- Carries one gear inside a small clockwork motor and one cam outside each of its walls; turns at about 75 rpm.
- Datum: middle of the motor, positive toward the winding side.
- Bearings: plain 2.1 mm holes in acetal walls, from 6 to 7.2 mm on both sides.
- Gear: plastic, bore 1.92 mm, from -5.9 to 0.5 mm. It is pressed on from the negative end and must stop at 0.5.
- Cams: plastic, bore 1.54 mm, from 7.35 to 10.8 mm on both sides, pressed on after the motor is shut. They may not be pushed against the walls.
- Inner plate: from 0.6 to 1.8 mm, hole 2.9 mm. Beyond it, up to 6 mm, the passage is 2.4 mm wide.
- Torque: 11 N mm at most.
- Workers have hand presses and no depth gauges.
- 200,000 a year.

Three parts must end up in the right place under a hand press, so the shaft itself has to stop them. It is 2 mm wire with a headed collar, 2.6 mm across and 0.8 mm thick, whose face lies at 0.5 for the gear. The collar turns inside the plate's 2.9 mm hole and needs no extra length.

Both ends are reduced to 1.6 mm, which leaves a shoulder at 7.35 mm for each cam, 0.15 mm outside the wall. The thin end carries 11 / (π x 1.6³ / 16) = 14 MPa in torsion, which is little for steel.

Soft cold-heading steel lets collar and ends be formed from wire without chips, and 200,000 a year pays for the dies. Straight knurls are rolled where the gear and the cams sit; the bores are 0.06 to 0.08 mm smaller than the shaft. The finish is nickel.

The part in build123d (millimetres):

```python
"""Cam shaft."""

from build123d import *

END_PLAY = 0.1
SHAFT_D = 2
END_D = 1.6
COLLAR_D = 2.6
COLLAR_H = 0.8
UPPER = (-2.1, 0.4)
CAM_LEVELS = (8.6, 10.8)
CAM_HUB_LEVEL = 7.35


def shaft_profile(ends, d, steps=()):
    """r, z of a headed wire with chamfered ends; steps: the corners that lie between them."""
    (z0, z1), r = ends, d / 2
    return [(0, z0), (r - 0.3, z0), (r, z0 + 0.3), *steps, (r, z1 - 0.3), (r - 0.3, z1), (0, z1)]


def stepped_profile(shoulder, tip):
    """The cam shaft: a collar for its gear, and a shoulder near each end."""
    seat, r = UPPER[1] + END_PLAY, SHAFT_D / 2
    collar = [(r, seat), (COLLAR_D / 2, seat), (COLLAR_D / 2, seat + COLLAR_H - 0.3), (r, seat + COLLAR_H)]
    return shaft_profile((-tip, tip), END_D, [(END_D / 2, -shoulder), (r, -shoulder), *collar, (r, shoulder), (END_D / 2, shoulder)])


CAM_SHAFT_PROFILE = stepped_profile(CAM_HUB_LEVEL, CAM_LEVELS[1])
profile = CAM_SHAFT_PROFILE

# Straight knurls are rolled where it is pressed into plastic, and are drawn smooth
with BuildPart() as wire:
    with BuildSketch(Plane.XZ):
        Polygon(*profile, align=None)
    revolve(axis=Axis.Z)

result = wire.part
```
